The deck ties a dredging robot's hull together and carries its machinery under water; 20 are needed a year. Measure x left from the centreline and y rearward from the front wheel axis, in mm. Hull plates stand below at x ±302 to ±310, y −70 to 900. They rise past the deck ahead of y = 85, as do plates at x ±340 to ±348. A 60 kg pump sits at (145, 105) over a 108 pipe, on four M10 screws on a 246 circle. M8 screws hold a manifold (310 × 100 pattern at 0, 560), a vessel (four on a 176 circle at 282, 690) and a valve (x −225 and −155, y 60). Body walls stand at x ±390, with M6 screws at x ±40, ±120, ±200, y 287 and 854. A 122 suction hose at x −48 swings up ahead of y = 20. Hoses pass at (±58 to ±125, 667) and (200, 410), a cable at (0, 770). The body must flood and drain.

Everything above and below meets at this plate, so I make it one flat laser-cut piece of 5 mm S355. All hole patterns then come from one cut, and the hull plates welded below stiffen it.

The outline steps. It is 604 mm wide ahead of y = 85, to fit between the rising hull plates, then 744 mm, and 780 mm from y = 160 back, to meet the body walls. A notch 144 mm wide runs back to y = 45 and leaves 11 mm each side of the suction hose.

The pump's pipe passes a 108.4 mm hole and is welded there. A 330 × 162 mm opening takes the four hoses and the cable. Another, 500 × 90 mm, passes the remaining hose and lets the body flood and drain. There is a third opening of 76 × 180 mm. All three have 25 mm corners. Screw holes are plain clearance holes.

The model, in build123d:

```python
"""Deck."""

import math
from build123d import *

CLEAR = {3: 3.4, 4: 4.5, 5: 5.5, 6: 6.6, 8: 9, 10: 11, 12: 13.5, 16: 17.5}
HULL_X = 302
HULL_FRONT = -70
HULL_REAR = 900
DECK_T = 5
PIVOT_Y = 105
RAM_BASE = (55, 600)
TOWER_R = 30
PIPE_D = 108
PUMP_X = 145
PUMP_Y = PIVOT_Y
PUMP_CIRCLE = 246
SUCTION_X = -48
BODY_FRONT = 262
BODY_REAR = 830
WAIST_X = 390
BODY_SCREWS = [(x, y) for y in (BODY_FRONT + 25, BODY_REAR + 24) for x in (-200, -120, -40, 40, 120, 200)]
LIFT_VALVE_AT = (-190, 60)
MANIFOLD_Y = 560
MANIFOLD_SCREWS = (310, 100)
VESSEL_X = 282
VESSEL_Y = 690
TIE_CIRCLE = 176
SIDES = (1, -1)  # left, right


def polar(r, degrees):
    return r * math.cos(math.radians(degrees)), r * math.sin(math.radians(degrees))


def grid(width, height):
    return [(a * width / 2, b * height / 2) for a in SIDES for b in SIDES]


def ring(diameter, count, start=0):
    return [polar(diameter / 2, start + k * 360 / count) for k in range(count)]


def bend(before, corner, after, r):
    """Start, middle and end of the arc that rounds a corner."""
    a, b = (before - corner).normalized(), (after - corner).normalized()
    half = math.radians(a.get_angle(b)) / 2
    return corner + a * r / math.tan(half), corner + (a + b).normalized() * (r / math.sin(half) - r), corner + b * r / math.tan(half)


def outline(*corners, chamfers=False):
    """A polygon; a third number rounds that corner, or chamfers it."""
    spots, runs, edges = [Vector(c[0], c[1]) for c in corners], [], []
    for k, (spot, corner) in enumerate(zip(spots, corners)):
        near = spots[k - 1], spots[(k + 1) % len(spots)]
        if len(corner) < 3:
            runs.append([spot])
        elif chamfers:
            runs.append([spot + (p - spot).normalized() * corner[2] for p in near])
        else:
            runs.append(bend(near[0], spot, near[1], corner[2]))
    for run, following in zip(runs, runs[1:] + runs[:1]):
        if len(run) > 1:
            edges.append(Edge.make_three_point_arc(*run) if len(run) == 3 else Edge.make_line(*run))
        if (following[0] - run[-1]).length > 1e-6:
            edges.append(Edge.make_line(run[-1], following[0]))
    face = Face(Wire(edges))
    return face if face.normal_at().Z > 0 else -face


def holes(d, spots):
    with Locations(*spots):
        Circle(d / 2, mode=Mode.SUBTRACT)


step = RAM_BASE[0] + TOWER_R
notch = [(SUCTION_X - 72, HULL_FRONT, 8), (SUCTION_X - 72, 45, 20), (SUCTION_X + 72, 45, 20), (SUCTION_X + 72, HULL_FRONT, 8)]  # for the suction line
half = [(HULL_X, HULL_FRONT), (HULL_X, step), (372, step, 8), (372, 160), (WAIST_X, 160, 4), (WAIST_X, HULL_REAR, 10)]
with BuildPart() as deck:
    with BuildSketch():
        add(outline(*notch, *half, *((-c[0], *c[1:]) for c in reversed(half))))
        with Locations((PUMP_X, PUMP_Y)):
            Circle(PIPE_D / 2 + 0.2, mode=Mode.SUBTRACT)
            holes(CLEAR[10], ring(PUMP_CIRCLE, 4, 45))
        with Locations((0, 726)):
            RectangleRounded(330, 162, 25, mode=Mode.SUBTRACT)  # the travel hoses' way
        with Locations((0, 425)):
            RectangleRounded(500, 90, 25, mode=Mode.SUBTRACT)  # floods and drains the body
        with Locations((-238, 700)):
            RectangleRounded(76, 180, 25, mode=Mode.SUBTRACT)
        with Locations((0, MANIFOLD_Y)):
            holes(CLEAR[8], grid(*MANIFOLD_SCREWS))
        with Locations((VESSEL_X, VESSEL_Y)):
            holes(CLEAR[8], ring(TIE_CIRCLE, 4, 45))
        holes(CLEAR[8], [(LIFT_VALVE_AT[0] + s * 35, LIFT_VALVE_AT[1]) for s in SIDES])
        holes(CLEAR[6], BODY_SCREWS)
    extrude(amount=-DECK_T)

result = deck.part
```
